This needle sucks used medium out of a culture well, leaving as little as it can without ever touching the cells on the floor. Heights are from the nominal well floor.

It hangs through a 1.35 mm hole in a bar whose top is at 25.8 mm, and is glued there on a height gauge. It must then turn level with its axis at 30.7 mm, to pass over other tubes. A silicone tube, 1 mm bore and 2 mm outside, is pushed 4 mm onto its end and must stay on without a clamp.

The floor's height varies by 0.25 mm, it can bow by 0.30 mm, and gauge and glue add 0.10 mm. Flow is 0.36 mL a minute, ending in air. The needle is wetted by warm medium and must not rust or shed. 1,200 a year.

The errors add up to 0.65 mm at worst, so I put the tip at 0.7 mm. From the level axis at 30.7 mm that makes a leg of 30.0 mm.

The tip is cut square. A bevel would draw air above its point and leave more liquid behind for the same clearance.

Stainless capillary tube, 1.2 mm outside with a 0.2 mm wall, passes the bar's hole and stretches the silicone tube's bore by 20%, which holds it. Through the 0.8 mm bore, 0.36 mL a minute loses only about 20 Pa, so a wider needle would gain nothing.

One bend of 2.5 mm radius turns the tube level. The tail reaches 11 mm from the leg's axis: 8.5 mm of it is straight, enough for the 4 mm push-on with room to grip. Type 304 withstands the medium. Cutting, one bend and deburring are all the work.

CAD program (FreeCAD, mm):

```python
"""Drain needle. The origin is where the axes of leg and tail meet, 30.7 mm above the nominal well floor; the leg hangs from it along -z, the tail points along +x."""

import FreeCAD as App
import Part
from FreeCAD import Vector

TRAY_WALL = 1.7
FOOT_H = 3
FLOOR = FOOT_H + TRAY_WALL
PLATE_H = 20
WELL_FLOOR = 2.5
LID_WALL = 1.6
LID_GAP = 4.7
LID_TOP = FLOOR + PLATE_H + LID_GAP + LID_WALL
BAR_T = 2
NEEDLE_D, NEEDLE_WALL, NEEDLE_R = 1.2, 0.2, 2.5  # metric capillary tube
DRAIN_TAIL = 11
DRAIN_TIP = 0.7
FILL_LEVEL = LID_TOP + BAR_T + NEEDLE_R
DRAIN_LEVEL = FILL_LEVEL + 2.4
DRAIN_LEG = DRAIN_LEVEL - FLOOR - WELL_FLOOR - DRAIN_TIP
leg = DRAIN_LEG
tail = DRAIN_TAIL


def bent_rod(radius):
    """Solid round rod along the axes of leg, bend and tail."""
    down = Part.makeCylinder(radius, leg - NEEDLE_R, Vector(0, 0, -leg), Vector(0, 0, 1))
    circle = Part.makeCircle(radius, Vector(0, 0, -NEEDLE_R), Vector(0, 0, 1))
    disc = Part.Face(Part.Wire([circle]))
    bend = disc.revolve(Vector(NEEDLE_R, 0, -NEEDLE_R), Vector(0, 1, 0), 90)
    along = Part.makeCylinder(radius, tail - NEEDLE_R, Vector(NEEDLE_R, 0, 0), Vector(1, 0, 0))
    return down.multiFuse([bend, along]).removeSplitter()


bent = bent_rod(NEEDLE_D / 2).cut(bent_rod(NEEDLE_D / 2 - NEEDLE_WALL))

result = bent.removeSplitter()
Part.show(result)
```
